- Holds a drone's battery socket on a landing leg, where the pilot plugs in.
- Datum: the axis of the leg, a 20 mm tube; x outward, y forward, z up the leg.
- A matching clamp half sits on the inboard side. Four M3 screws join the two, at y ±13.4 and z ±24.5 mm.
- The socket is 14 × 35 mm with 3 mm corners and 32 mm long. It opens to the rear. Its outer face has two barbs, 21 mm wide and 0.8 high, 4.4 mm apart; the middle between them is 13 mm behind the socket's front end.
- Two 8 mm leads leave forward, 8.2 mm apart, with 12 mm wide lugs already on.
- The plug is pushed and pulled with about 100 N.
- The leg may not be drilled. Spray and sun.
- 3,000 a year.

The plug's force acts beside the leg and tries to turn the holder round it. With the socket's centre 20.5 mm out, 100 N makes 2 N m. Four screws at a modest 500 N each, with a friction of 0.2, hold 2 × 2,000 × 0.2 × 0.010 = 8 N m. The halves stay 1 mm apart, so the screws squeeze the tube and not each other.

Glass-filled nylon is moulded in one piece with the socket's pocket, which a slide forms from the rear. The socket goes in until it meets a step that takes the push. Its barbs snap into two windows that take the pull.

In front, a tapering tail shields the leads. Both share one opening, 18.4 × 11.2 mm, which is nearly the tail's full inside, because the fitted lugs must pass through it. A slot that just held the two leads, 16.7 × 8.5 mm, would pass only the first one: its 8 mm lead then leaves 8.7 mm of the slot, and the second lug is 12 mm wide. Here the second lug's palm, 2 mm thick, passes over the first lead in 10 mm of height, and its 7.5 mm barrel beside the lead in 15.5 mm of width. Three pockets behind the saddle's face keep the walls thin.

The model, in build123d:

```python
"""Plug holder."""

import math
from build123d import *

DRAFT = 0.6
SMALL_COVE = 1
LEG_D = 20
CLAMP_R = 12.6
HOLDER_Y = 17
HOLDER_Z = 29
HOLDER_SPLIT = 0.5
HOLDER_SCREWS = [(y, z) for y in (-13.4, 13.4) for z in (-24.5, 24.5)]
PLUG_X = 20.5
PLUG_THICK = 14
PLUG_WIDE = 35
PLUG_TO = 13
HOLDER_TAIL, HOLDER_RIM = 30, (2.2, 12.5)
CLEAR = {3: 3.4, 4: 4.5}


def inset(points, by):
    """An anticlockwise polygon with its sides moved in, all by one distance or each by its own."""
    lines = []
    for (x0, y0), (x1, y1), d in zip(points, points[1:] + points[:1], by if isinstance(by, list) else [by] * len(points)):
        length = math.hypot(x1 - x0, y1 - y0)
        a, b = (y1 - y0) / length, (x0 - x1) / length
        lines.append((a, b, a * x0 + b * y0 - d))
    return [((c * e - b * f) / (a * e - b * d), (a * f - c * d) / (a * e - b * d)) for (a, b, c), (d, e, f) in zip(lines[-1:] + lines, lines)]


def oblong(x0, x1, y0, y1):
    return [(x0, y0), (x1, y0), (x1, y1), (x0, y1)]


def stack(*levels, on=Plane.XY):
    """A flat-sided loft through (height, polygon) pairs whose sides are parallel."""
    rings = [[on.from_local_coords((x, y, z)) for x, y in points] for z, points in levels]
    sides = [(a[k - 1], a[k], b[k], b[k - 1]) for a, b in zip(rings, rings[1:]) for k in range(len(a))]
    return Solid(Shell([Face(Wire.make_polygon(corners)) for corners in (rings[0], *sides, rings[-1])])).fix()


def drafted(points, *heights, parting=0, on=Plane.XY, angle=DRAFT):
    """A prism through the heights that has its full size at the parting and narrows away from it."""
    return stack(*[(z, inset(points, abs(z - parting) * math.tan(math.radians(angle)))) for z in heights], on=on)


def rod(radius, start, end, end_radius=None):
    """A cylinder or cone between two points."""
    way = Vector(end) - Vector(start)
    if end_radius is None:
        return Solid.make_cylinder(radius, way.length, Plane(start, z_dir=way))
    return Solid.make_cone(radius, end_radius, way.length, Plane(start, z_dir=way))


def sharp_edges(solid):
    """The sharp edges of a solid, each with a point beside it that lies inside the solid if the corner is hollow."""
    normals = {}
    for face in solid.faces():
        for edge in face.edges():
            normals.setdefault(edge, []).append(face.normal_at(edge @ 0.5))
    return {edge: edge @ 0.5 + (n[0] - n[-1]) * 0.02 for edge, n in normals.items() if n[0].get_angle(n[-1]) > 30}


def inside_corners(solid):
    return ShapeList(edge for edge, beside in sharp_edges(solid).items() if solid.is_inside(beside))


def coved(pockets, radius, mouth=(0, 0, 1)):
    """Pockets with all corners rounded, but for those of their mouths, which look the given way."""
    rims = [(pocket, pocket.faces().sort_by(Axis((0, 0, 0), mouth))[-1].edges()) for pocket in pockets.solids()]
    return [pocket.fillet(radius, [edge for edge in sharp_edges(pocket) if edge not in rim]) for pocket, rim in rims]


def saddle():
    return drafted(oblong(-HOLDER_Y, HOLDER_Y, -HOLDER_Z, HOLDER_Z), HOLDER_SPLIT, CLAMP_R, on=Plane.YZ)


def saddle_hollows():
    """Three pockets, the leg's seat and the screws' holes, in either half of the socket's clamp."""
    with BuildPart() as pockets:
        for z0, z1 in ((2 - HOLDER_Z, -10), (-8, 8), (10, HOLDER_Z - 2)):
            add(drafted(oblong(2 - HOLDER_Y, HOLDER_Y - 2, z0, z1), 0, LEG_D / 2 + 0.4, on=Plane.YZ, angle=1))
        add([Solid.make_cone(3.3, 3.5, CLAMP_R, Plane((0, y, z), (0, y, z), (1, 0, 0))) for y, z in HOLDER_SCREWS], mode=Mode.SUBTRACT)
    holes = [rod(CLEAR[3] / 2 + 0.15, (0, y, z), (CLAMP_R, y, z), CLEAR[3] / 2) for y, z in HOLDER_SCREWS]
    return [*coved(pockets.part, SMALL_COVE, (-1, 0, 0)), rod(LEG_D / 2, (0, 0, -HOLDER_Z), (0, 0, HOLDER_Z)), *holes]


def plug_outline(grow, y):
    with BuildSketch(Plane.XZ.offset(-y)) as outline:
        with Locations((PLUG_X, 0)):
            RectangleRounded(PLUG_THICK + 2 * grow, PLUG_WIDE + 2 * grow, 3 + grow)
    return outline.sketch.face()


def holder_tail():
    thick, rim = HOLDER_RIM
    half = [(HOLDER_Y - 3, -17.5), (HOLDER_TAIL - thick, -11), (HOLDER_TAIL - thick, -rim), (HOLDER_TAIL, -rim)]
    return half + [(y, -z) for y, z in reversed(half)]


def holder_pocket():
    with BuildPart() as pocket:
        loft([plug_outline(0.35, -HOLDER_Y), plug_outline(0.05, PLUG_TO)])
        room = stack((-PLUG_TO, oblong(PLUG_X - 6, PLUG_X + 6, -15, 15)), (2.2 - HOLDER_TAIL, oblong(PLUG_X - 5.8, PLUG_X + 5.8, -9.2, 9.2)), on=Plane.XZ)
        add(coved(room, SMALL_COVE, (0, -1, 0)))
        with BuildSketch(Plane.XZ.offset(-PLUG_TO)):  # one opening for both leads, in which the second lug passes the first lead
            with Locations((PLUG_X, 0)):
                RectangleRounded(11.2, 18.4, SMALL_COVE)
        extrude(amount=PLUG_TO - HOLDER_TAIL)
    return pocket.part


top, side = PLUG_X + PLUG_THICK / 2 + 2.2, PLUG_WIDE / 2 + 2.6
with BuildPart() as holder:
    add([saddle(), drafted(oblong(-HOLDER_Y, HOLDER_Y, -side, side), CLAMP_R, top, on=Plane.YZ)])
    fillet(inside_corners(holder.part), SMALL_COVE)
    add(drafted(holder_tail(), CLAMP_R, top - 1, parting=CLAMP_R, on=Plane.YZ))
    for way in (1, -1):
        add(stack((CLAMP_R, oblong(-1.2, 1.2, *sorted((way * 19, way * (HOLDER_Z - 1))))), (top - 4, oblong(-1, 1, *sorted((way * 19, way * 21)))), on=Plane.YZ))
    add([*saddle_hollows(), holder_pocket()], mode=Mode.SUBTRACT)
    add([drafted(oblong(y - 1.1, y + 1.1, -11, 11), PLUG_X, top, parting=top, on=Plane.YZ) for y in (-2.2, 2.2)], mode=Mode.SUBTRACT)  # windows for the socket's barbs

result = holder.part
```
